This piece joins the two right-hand stays of a child's race bike and holds the rear axle. Datum: the axle's normal setting on the piece's inner face; x forward, y up, z outward.

- Chain stay: 6061 tube, 15 mm wide and 28 deep, ending on the plane x = 46, centred at y = 2, z = 7.5.
- Seat stay: 6061 tube, 15 × 21 mm, its square end centred at x = 66, y = 55.5, z = 7.5, rising forward at 28.4°.
- Axle: 9.525 mm, adjustable from x = −10 to +3, and it must leave rearward. A hub nut bears on the inner face.
- A sliding block, 22 mm wide and 10 thick, reaches 30 mm ahead of the axle. A jack screw head, 6.5 mm long, pushes forward from it. The axle nut must clamp the block.

The chain pulls the axle forward with about 1,700 N; landings push it up with 735 N. Wet and muddy. 3,000 a year.

The piece has to guide a block, stop a screw and meet two tubes, all in one plane. I cut it from 6061 plate, which welds to the stays, and mill it. It is 15 mm thick to match their width.

A recess 22.5 mm wide leaves the block 0.25 mm a side. It is 9 mm deep, so the 10 mm block stands 1 mm proud under the nut. The 6 mm floor carries the axle in a 9.8 mm slot, open to the rear: 735 / (9.5 × 6) = 13 MPa.

The recess ends at x = 40. With the axle fully forward, block and screw head reach 3 + 30 + 6.5 = 39.5 mm, so they just fit. The 6 mm wall left there takes the chain's pull and passes it into the chain stay ahead of it.

Recess corners have a 6 mm radius for the cutter. Outer edges are rounded 3 mm except where the stays butt. There is also a 9 mm eye above the axle.

The model, in CadQuery:

```python
"""Dropout right."""

import math

import cadquery as cq

TYRE_R = 260
BRACKET_X, BRACKET_Z = 342, 290
SEAT_ANGLE = 71
CHAIN_STAY_DEPTH = 28
CHAIN_STAY_START = (46, 2)
SEAT_STAY_DEPTH, SEAT_STAY_START, SEAT_STAY_AT_SEAT = 21, (66, 55.5), 156
DROPOUT_T, DROPOUT_FLOOR, DROPOUT_EDGE_R, DROPOUT_EYE, DROPOUT_EYE_D = 15, 6, 3, (9.5, 25), 9
AXLE_SLOT, AXLE_TRAVEL, RECESS_WIDTH, RECESS_FRONT = 9.8, (-10, 3), 22.5, 40  # the travel takes up a pair of links


def seat_stay_corners():
    """The lower and upper corners of the seat stay's butt, seen from the axle."""
    angle = math.radians(SEAT_ANGLE)
    start = cq.Vector(*SEAT_STAY_START)
    end = cq.Vector(
        BRACKET_X - SEAT_STAY_AT_SEAT * math.cos(angle),
        BRACKET_Z - TYRE_R + SEAT_STAY_AT_SEAT * math.sin(angle),
    )
    way = (end - start).normalized()
    across = cq.Vector(-way.y, way.x) * (SEAT_STAY_DEPTH / 2)
    return [(p.x, p.y) for p in (start - across, start + across)]


def outline(*corners):
    """A plate through corners (x, y) or (x, y, radius)."""
    plate = cq.Workplane("XY").polyline([c[:2] for c in corners]).close().extrude(DROPOUT_T)
    for x, y, *radius in corners:
        if radius:
            corner = cq.selectors.NearestToPointSelector((x, y, DROPOUT_T / 2))
            plate = plate.edges(corner).fillet(radius[0])
    return plate


def dropout_outline():
    lower, upper = seat_stay_corners()
    x, y = CHAIN_STAY_START
    return outline(
        (-22, 20, 8),
        (-20, -18, 6),
        (34, -18, 20),
        (x, y - CHAIN_STAY_DEPTH / 2),
        (x, y + CHAIN_STAY_DEPTH / 2),
        (26, 23, 4.5),
        lower,
        upper,
    )


def dropout_recess():
    return (
        cq.Workplane("XY", origin=(0, 0, DROPOUT_FLOOR))
        .moveTo(-40, -RECESS_WIDTH / 2)
        .lineTo(RECESS_FRONT, -RECESS_WIDTH / 2)
        .lineTo(RECESS_FRONT, RECESS_WIDTH / 2)
        .lineTo(-40, RECESS_WIDTH / 2)
        .close()
        .extrude(DROPOUT_T)
        .edges("|Z and >X")
        .fillet(6)
    )


def dropout_slot():
    length = 2 * (AXLE_TRAVEL[1] + 15) + AXLE_SLOT
    return cq.Workplane("XY").center(-15, 0).slot2D(length, AXLE_SLOT).extrude(DROPOUT_T)


def dropout_holes():
    return cq.Workplane("XY").center(*DROPOUT_EYE).circle(DROPOUT_EYE_D / 2).extrude(DROPOUT_T)


# the edges at the butts of the stays stay sharp
butts = [cq.Vector(*at, DROPOUT_T) for at in (CHAIN_STAY_START, SEAT_STAY_START)]

dropout = (
    dropout_outline()
    .faces(">Z")
    .edges()
    .filter(lambda e: all((e.Center() - butt).Length > 0.1 for butt in butts))
    .fillet(DROPOUT_EDGE_R)
    .cut(dropout_recess())
    .cut(dropout_slot())
    .cut(dropout_holes())
)

result = dropout
```
